Needed: the base of an air-driven collet gripper on a robot.

Datum on the rear face, y along the part:

- The robot's bracket lies behind, 50 mm wide, from y = −24 to 24. It has M6 threads at (0, −10) and (0, 12), and 4 mm dowels at (19, 17) and (−19, −17) that stand out 8 mm. The dowels' distance varies by 0.03 mm.
- Cylinder in front, 45 mm square, centred at y = 58; four M5 screws on a 34 mm square come through it from the front.
- Collet in front, centred at y = 100: a 37 mm foot, a 20 mm spigot 3 mm long, four M4 threads at 45° on a 28 mm circle.
- A 16 mm rod passes through at both centres. Behind the plate a yoke joins the two rods, 24 mm wide, from y = 46 to 112. It moves with them and comes within 6 mm of the rear face.
- The cylinder pulls away with 480 N and the collet pushes back with the same. Work loads the collet's end, 134 mm in front, with 250 N in any direction.
- Quantity: 100 a year.

The forces of cylinder and collet are equal and opposite, 42 mm apart, so the plate bends with 480 × 0.042 = 20 N m. The work adds up to 250 × 0.147 = 37 N m. I make it 14 mm thick in 6061, milled from flat bar. The weakest section crosses the cylinder's rod hole, where 32 mm of width is left: 57,000 / (32 × 14² / 6) = 55 MPa.

It is 50 mm wide, like the bracket, and narrows round the collet's end. The M6 heads are sunk 7 mm. The M5 holes are tapped right through, and the collet's screws come from behind, where their 4 mm heads clear the yoke by 2 mm.

Two round dowel holes would fight over the 0.03 mm scatter. One dowel gets a round hole. The other gets a blind slot, 6 × 4.04 mm and 9 mm deep, pointing at the first: it stops rotation but leaves 1 mm of room each way along the line.

The model, in OpenSCAD:

```openscad
// Gripper plate.

$fn = 96;

function circle_points(pcd, count, start = 0) =
    [for (k = [0 : count - 1]) pcd / 2 * [cos(start + 360 * k / count), sin(start + 360 * k / count)]];

function grid(wide, high) =
    [for (c = [[1, 1], [-1, 1], [-1, -1], [1, -1]]) [c.x * wide / 2, c.y * high / 2]];

eps = 0.01;
PLAY = 0.04;  // by which the slot is wider than its dowel
DOWEL_D = 4;
DOWEL_L = 16;
LID_SLOT = [6, DOWEL_D + PLAY];
GRIP_PLATE_T = 14;
CYLINDER_Z = 58;
BARREL_Z = 100;
GRIP_PLATE_BOLTS = [[0, -10], [0, 12]];  // M6
GRIP_PLATE_GRIP = 7;  // what lies between head and tapped face
GRIP_PLATE_CLEARANCE = 6.6;
GRIP_PLATE_HEAD = 10 + 1;  // ISO 4762, with room around it
CYLINDER_BORE = 18;
BARREL_PILOT = 20;
CYLINDER_BOLTS = grid(34, 34);
CYLINDER_BOLT_D = 5;
BARREL_BOLTS = circle_points(28, 4, 45);  // M4
BARREL_CLEARANCE = 4.5;
PLATE_DOWELS = [[19, 17], [-19, -17]];
PLATE_SLOT_DEPTH = DOWEL_L / 2 + 1;  // the second dowel stands in a blind slot

// The arc that rounds a corner between sides whose outward normals point at angles a and b.
function rounded(corner, r, a, b, steps = 24) =
    let (mid = (a + b) / 2,
         centre = corner - r / cos((b - a) / 2) * [cos(mid), sin(mid)])
    [for (k = [0 : steps]) let (t = a + (b - a) * k / steps) centre + r * [cos(t), sin(t)]];

module outline() {
    shoulder = [25, 86];
    top = [21, BARREL_Z + 22];
    lean = atan2(shoulder.x - top.x, top.y - shoulder.y);
    hull()
        for (side = [0, 1])
            mirror([side, 0])
                polygon(concat(
                    rounded([25, -24], 3, -90, 0),
                    rounded(shoulder, 20, 0, lean),
                    rounded(top, 14, lean, 90)));
}

module bore(d, start = -eps, end = GRIP_PLATE_T + eps, points = [[0, 0]]) {
    for (p = points)
        translate([p.x, p.y, start])
            cylinder(d = d, h = end - start);
}

// A slot at the second of two dowels, in line with the first.
module dowel_slot(pins, size, depth) {
    line = pins[1] - pins[0];
    translate([pins[1].x, pins[1].y, -eps])
        rotate(atan2(line.y, line.x))
            linear_extrude(depth + eps)
                hull()
                    for (i = [-1, 1])
                        translate([i * (size.x - size.y) / 2, 0])
                            circle(d = size.y);
}

difference() {
    linear_extrude(GRIP_PLATE_T)
        outline();

    // Clearance holes and the counterbores over them
    bore(GRIP_PLATE_CLEARANCE, end = GRIP_PLATE_GRIP + eps, points = GRIP_PLATE_BOLTS);
    bore(GRIP_PLATE_HEAD, start = GRIP_PLATE_GRIP, points = GRIP_PLATE_BOLTS);

    bore(DOWEL_D, points = [PLATE_DOWELS[0]]);
    dowel_slot(PLATE_DOWELS, LID_SLOT, PLATE_SLOT_DEPTH);

    translate([0, CYLINDER_Z, 0]) {
        bore(CYLINDER_BORE);
        bore(CYLINDER_BOLT_D, points = CYLINDER_BOLTS);
    }

    translate([0, BARREL_Z, 0]) {
        bore(BARREL_PILOT);
        bore(BARREL_CLEARANCE, points = BARREL_BOLTS);
    }
}
```
